- Holds a small vacuum reservoir in front of the cross beam of a lifting tool.
- Reservoir: a 100 mm diameter drum, 1.4 kg, lying parallel to the beam. A single M10 stud on its end, 9 mm long, seats on a flat face; the drum's middle is about 95 mm from that face.
- Beam: steel tube, 80 mm high, with a flat front face. The drum's axis runs 57 mm in front of it, at mid-height.
- The tool is swung by hand all day and gets knocked.
- Supply: 60 a year.

One stud calls for one threaded hole in a plate that stands square to the beam. The drum then lies along the beam with 7 mm between them.

The weight twists the plate by little more than 1 N m, so the thread sets the thickness: 10 mm takes the whole 9 mm stud. The tab is 50 mm high. That gives the weld a good length on the 80 mm face, with 15 mm free above and below, and it resists twisting when somebody bumps the drum's far end.

It is 85 mm long, which leaves 28 mm beyond the stud's centre for the drum to seat on. The two free corners are rounded by 20 mm, as people work beside them. S355 is laser-cut, and the M10 hole is drilled and tapped before the tab is welded on, as the beam would then stand in the drilling machine's way.

The part in build123d (millimetres):

```python
"""Drum tab. The origin is the stud's centre on the face where the drum seats; the drum points to -z, y is up, and the beam's front face lies at x = 57."""

from functools import cache
from build123d import *

DRUM_STUD = 10
BEAM = (140, 80, 5)
BEAM_X = 12
DRUM_TAB = (85, 50, 10)
TOOL_DRUM_X = -115
BEAM_FRONT = BEAM_X - BEAM[0] / 2


def outline(*corners):
    """A flat outline through corners (x, y) or (x, y, radius)."""
    points = [c[:2] for c in corners]
    if sum(a[0] * b[1] - a[1] * b[0] for a, b in zip(points, points[1:] + points[:1])) < 0:
        points.reverse()
    with BuildSketch() as sketch:
        Polygon(*points, align=None)
        for x, y, r in (c for c in corners if len(c) == 3):
            fillet(sketch.vertices().sort_by_distance((x, y, 0))[0], r)
    return sketch.sketch


def holes(d, places, deep=200):
    """Holes along z, deep to each side of their places."""
    with Locations(*places):
        Cylinder(d / 2, 2 * deep, mode=Mode.SUBTRACT)


@cache
def make_drum_tab():
    root = BEAM_FRONT - TOOL_DRUM_X
    with BuildPart() as part:
        extrude(outline((root, -DRUM_TAB[1] / 2), (root, DRUM_TAB[1] / 2), (root - DRUM_TAB[0], DRUM_TAB[1] / 2, 20), (root - DRUM_TAB[0], -DRUM_TAB[1] / 2, 20)), DRUM_TAB[2])
        holes(DRUM_STUD, [(0, 0)])
    return part.part


result = make_drum_tab()
```
